The resolver of a servo motor sits in a round well at the motor's rear. This lid closes the well and comes off whenever the resolver is serviced.

Datum: the face round the well, z outward, on the shaft axis; mm.

- Well: bore 78, with a 1 mm lead-in; the lid centres in it and seals it.
- Threads: four M4 on a 90 circle, at 45° to the vertical.
- The turning shaft end reaches z −3 on the axis and must not touch.
- Screw heads of the motor's end bell stand round the lid; stay within a diameter of 130.
- Coolant spray and oil, IP65, about 100 °C. No mechanical load.
- It must come off with a screwdriver and a hex key after years in place.
- 1,500 a year.

Everything that matters here is round, so the cover is turned from a slug of 6061-T6 and needs no mould.

It is a disc of 100 mm by 4 mm with a ring-shaped spigot, 77.91 mm across and 7 mm long. The spigot centres the cover with 0.09 mm of play and carries a groove, 2.7 mm wide and 1.5 mm deep, for a 2 mm O-ring. Inside, it is open to 69 mm, so the shaft end keeps its 3 mm to the disc. The groove still leaves a wall of 3 mm.

Four 4.5 mm holes take the screws. They lie outside the O-ring, so water that follows a thread stays outside the well.

An O-ring that has sat for years holds a cover fast. Two notches under the rim, 12 mm wide and 1.5 mm high, let a screwdriver lift it evenly from both sides.

The part in build123d (millimetres):

```python
"""Rear cover."""

import math
from build123d import *

EDGE = 0.5
SPIGOT_PLAY = 0.09
CLEAR = {3: 3.4, 4: 4.5, 6: 6.6, 8: 9}
SPIGOT_L = 7
CORD_GROOVE_W = 2.7
CORD_GROOVE_H = 1.5
CORD_BACK = 3
WELL_D = 78
COVER_D = 100
COVER_T = 4
COVER_BORE = 69
COVER_CIRCLE = 90
COVER_M = 4
PRY_W, PRY_H = 12, 1.5  # two notches under the rim take a screwdriver


def polar(r, angle):
    return r * math.cos(math.radians(angle)), r * math.sin(math.radians(angle))


def circle_of(d, count, start=0):
    return [polar(d / 2, start + 360 * k / count) for k in range(count)]


def outline(*corners):
    """Points (diameter, z) of a turned outline; a corner's third number is its chamfer."""
    points = []
    for k, (d, z, *cut) in enumerate(corners):
        if not cut:
            points.append((d, z))
            continue
        for to_d, to_z, *_ in (corners[k - 1], corners[(k + 1) % len(corners)]):
            share = cut[0] / math.hypot((to_d - d) / 2, to_z - z)
            points.append((d + (to_d - d) * share, z + (to_z - z) * share))
    return points


def section(points, rounded=(), radius=0):
    """The half section through these points (diameter, z), with the corners of those numbers rounded."""
    with BuildSketch(Plane.XZ) as sketch:
        Polygon(*[(d / 2, z) for d, z in points], align=None)
        if rounded:
            fillet([sketch.vertices().sort_by_distance((points[k][0] / 2, points[k][1], 0))[0] for k in rounded], radius)
    return sketch.sketch


def cord_groove(d, z):
    """The section of an O-ring groove about z, in a spigot for a bore of d."""
    root, half = d - 2 * CORD_GROOVE_H, CORD_GROOVE_W / 2
    return section([(root, z - half), (d, z - half), (d, z + half), (root, z + half)])


UP = (Align.CENTER, Align.CENTER, Align.MIN)
COVER_HOLES = circle_of(COVER_CIRCLE, 4, 45)
COVER_OUTSIDE = outline((COVER_BORE, -SPIGOT_L), (WELL_D - SPIGOT_PLAY, -SPIGOT_L, EDGE), (WELL_D - SPIGOT_PLAY, 0), (COVER_D, 0), (COVER_D, COVER_T, EDGE), (0, COVER_T))

with BuildPart() as cover:
    revolve(section([*COVER_OUTSIDE, (0, 0), (COVER_BORE, 0)]), Axis.Z)
    revolve(cord_groove(WELL_D, -CORD_BACK), Axis.Z, mode=Mode.SUBTRACT)
    with Locations(*COVER_HOLES):
        Hole(CLEAR[COVER_M] / 2)
    with PolarLocations(COVER_D / 2, 2):
        Cylinder(PRY_W / 2, PRY_H, align=UP, mode=Mode.SUBTRACT)

result = cover.part
```
